- Closes the bearing bore under a drone motor and centres the motor on its mount.
- Datum: motor axis and the mount's face, z = 0, up positive.
- Mount: pilot bore 18 mm, 1.4 mm deep.
- Stator carrier: 39 mm foot at z = 2.5, bearing bore 18.98 mm. Its M3 threads lie on radius 15 at 0, 105 and 255°; screw heads must not reach below z = 0.
- Four M4 motor screws pass through on radius 15 at 45° and every 90°.
- A 2 mm dowel, fixed in this part, at 180° on the same radius, enters mount and carrier.
- Lowest bearing: underside at z = 3.8. Shaft end turns at z = 0.3, with an 11 mm clip above it.
- Torque 3.1 N m; wet, to 100 °C at the bearings. 20,000 a year.

Two registers have to share one axis, so this is a turned part, from 6061-T6 bar, then drilled, countersunk and reamed, and anodised against the wet.

The flange is 2.5 mm thick and 39 mm across, to match the foot. Below it a 17.94 mm pilot enters the mount by 1.2 mm and stays 0.2 mm off the bottom, so the flange is what seats. Above it a spigot of 18.92 mm enters the bearing bore and reaches the lowest bearing's outer ring.

A 15.5 mm pocket clears the clip by over 2 mm all round and the shaft's end by 0.5 mm, and leaves a 1 mm floor. The M3 heads sink into 6.9 mm countersinks on the mount side. The closest countersink and motor-screw hole keep 2 mm of metal between them. Because the M3 pattern is uneven, the cover goes on one way only, and the dowel always sits on the right side.

CAD program (build123d, mm):

```python
"""Bearing cover. Heights count from 8.7 mm below the mount's face, so the brief's z = 0 is MOTOR_PAD_H here."""

import math
from build123d import *

MOTOR_PAD_H = 8.7
PILOT_D = 18
PILOT_H = 7.5
MOTOR_PCD = 30  # motor face: 4 x M4 on a 30 mm circle
DOWEL_D = 2
MOTOR_DOWEL = (-MOTOR_PCD / 2, 0)  # it sets the motor's angle on the mount
BEARING_D = 19
BEARING_W = 6
SHIM_T = 1.5
BEARING_ZS = (12.5, 12.5 + BEARING_W + SHIM_T, 12.5 + 2 * BEARING_W + SHIM_T)
BEARING_SEAT_D = BEARING_D - 0.02
CARRIER_Z = 11.2
CARRIER_FOOT_D = 39
COVER_SCREW_ANGLES, COVER_POCKET_D, COVER_FLOOR_T, COUNTERSINK_D = (0, 105, 255), 15.5, 1, 6.9  # uneven, so the cover fits one way


def polar(r, angle):
    return r * math.cos(math.radians(angle)), r * math.sin(math.radians(angle))


MOTOR_SCREWS = [polar(MOTOR_PCD / 2, 45 + 90 * k) for k in range(4)]
COVER_SCREWS = [polar(MOTOR_PCD / 2, a) for a in COVER_SCREW_ANGLES]


def turned(profile):
    """A round piece from the corners of its half section, each (radius, height)."""
    with BuildPart() as part:
        with BuildSketch(Plane.XZ):
            Polygon(*profile, align=None)
        revolve(axis=Axis.Z)
    return part.part


def cover_underside():
    pilot, rim = PILOT_D / 2 - 0.03, CARRIER_FOOT_D / 2
    return [(pilot - 0.3, PILOT_H), (pilot, PILOT_H + 0.3), (pilot, MOTOR_PAD_H), (rim, MOTOR_PAD_H)]


def cover_top():
    spigot, rim = BEARING_SEAT_D / 2 - 0.03, CARRIER_FOOT_D / 2
    return [(spigot - 0.3, BEARING_ZS[0]), (spigot, BEARING_ZS[0] - 0.3), (spigot, CARRIER_Z), (rim, CARRIER_Z)]


floor = PILOT_H + COVER_FLOOR_T
with BuildPart() as part:
    add(turned([(0, PILOT_H), *cover_underside(), *cover_top()[::-1], (COVER_POCKET_D / 2, BEARING_ZS[0]), (COVER_POCKET_D / 2, floor), (0, floor)]))
    with Locations(*MOTOR_SCREWS):
        Hole(4.5 / 2)
    with Locations(MOTOR_DOWEL):
        Hole(DOWEL_D / 2)
    with Locations(*[Location((x, y, MOTOR_PAD_H), (180, 0, 0)) for x, y in COVER_SCREWS]):
        CounterSinkHole(3.4 / 2, COUNTERSINK_D / 2, counter_sink_angle=90)

result = part.part
```
